- Flat building piece for a toy workbench: children bolt several together or on to the bench. Three per bench, 60,000 a year.
- The bench top has holes on a 43.5 mm pitch, up to five in a row.
- Wooden bolts: 12 mm thread, 32 mm shank, 24 mm head. One bolt must hold three strips and a nut 14 mm high.
- Toy nails with 12.5 mm shanks must pass through as well.
- Stored in a tray of 259 x 156 mm inside.
- Load: bolted down at one end, it takes 20 N across its other end.
- Handled, dropped and chewed by children from three years.

Three strips and the nut share a 32 mm shank, so a strip can be 6 mm thick at most. I choose 5, which leaves 3 mm of thread showing past the nut.

Four holes on the bench's own 43.5 mm pitch let it bolt down at two places up to three pitches apart. They are 13 mm, to pass the 12.5 mm nails. With 17 mm beyond the last hole at each end, the strip is 164.5 mm long and drops easily into the tray.

The width is 24 mm, the same as the bolt's head, and leaves 5.5 mm beside each hole. That is the weak section: 20 N acts 104 mm from the first free hole and causes nearly 50 MPa. Beech with the grain lengthwise bears about twice that; at 4 mm thick there would be little left in hand.

Strips are routed from thin planed beech with 3 mm corners and 1 mm edges, tumbled and varnished.

The model, in CadQuery:

```python
"""Strip."""

import cadquery as cq

EASE = 1
GRID = 43.5
SPOT_D = 13
STRIP_W, STRIP_T, STRIP_R, STRIP_HOLES, STRIP_END = 24, 5, 3, 4, 17
STRIP_L = (STRIP_HOLES - 1) * GRID + 2 * STRIP_END
STRIP_SPOTS = [(STRIP_END - STRIP_L / 2 + k * GRID, 0) for k in range(STRIP_HOLES)]


def board(length, width, thickness, corner):
    return (
        cq.Workplane("XY")
        .box(length, width, thickness, centered=(True, True, False))
        .edges("|Z")
        .fillet(corner)
        # The outer edges of the board's two faces.
        .faces("|Z")
        .edges()
        .fillet(EASE)
    )


result = (
    board(STRIP_L, STRIP_W, STRIP_T, STRIP_R)
    .cut(cq.Workplane("XY").pushPoints(STRIP_SPOTS).circle(SPOT_D / 2).extrude(STRIP_T))
)
```
